This nut serves three places in a die casting machine: two tie rods of the shot end, and the rod of the clamp's closing cylinder. Sizes are from its seat.

- Tie rods: thread M85 x 4, through a hole of 85.4 mm in an iron plate. The seat is the floor of a recess 135 mm in diameter and 70 mm deep, in which the nut must lie and be tightened.
- Closing rod: thread M85 x 4, standing 73 mm out of an iron crosshead with a 90 mm hole. The space round it is open.
- Load on a tie rod: up to 259 kN at each shot.
- Load on the closing rod: when the clamp opens, 140 bar act on the ring between the 200 mm bore and the 120 mm rod, 20,106 x 14 = 281 kN.
- At least 45 loads an hour, in a hot hall with oil and release agent. In all three places the thread is set in locking compound, so that the nut does not work loose.
- 90 a year.

The recess decides the size. An outside diameter of 127 mm leaves 4 mm all round, and a length of 68 mm leaves 2 mm to the plate's face.

This is enough for the larger load. In the nut's thread the shear is 281,000 / (0.875 x π x 85 x 68) = 18 N/mm², so plain C45 will do. On the crosshead the nut bears between the 90 mm hole and its own 4 mm chamfer, on about 4,660 mm². That gives 60 N/mm², which ductile iron takes.

A hexagon 127 mm over its corners would leave a socket only 4 mm of wall in the recess. Instead, four slots 12 mm wide and 6 mm deep run along the whole length. In the recess a tube with four lugs enters them from the end; on the crosshead a hook spanner grips them from the side.

The nut is turned, threaded, slotted and blackened.

The part in OpenSCAD (millimetres):

```openscad
// Low rod end nut.

$fn = 192;

LOW_ROD_D = 85;
ROD_NUT_SUNK = 70;
eps = 0.01;

// A ring along x, with the outer edge of both ends chamfered.
module ring(d, outer, length, edge) {
    rotate([90, 0, 90])
        rotate_extrude()
            polygon([
                [d / 2, 0],
                [outer / 2 - edge, 0],
                [outer / 2, edge],
                [outer / 2, length - edge],
                [outer / 2 - edge, length],
                [d / 2, length]
            ]);
}

module slotted_nut(d, outer, length) {
    difference() {
        ring(d, outer, length, edge = 4);
        for (angle = [0, 90, 180, 270])  // slots for a hook spanner
            rotate([angle, 0, 0])
                translate([length / 2, outer / 2, 0])
                    cube([length + 2 * eps, 12, 12], center = true);
    }
}

slotted_nut(LOW_ROD_D, LOW_ROD_D + 42, ROD_NUT_SUNK - 2);
```
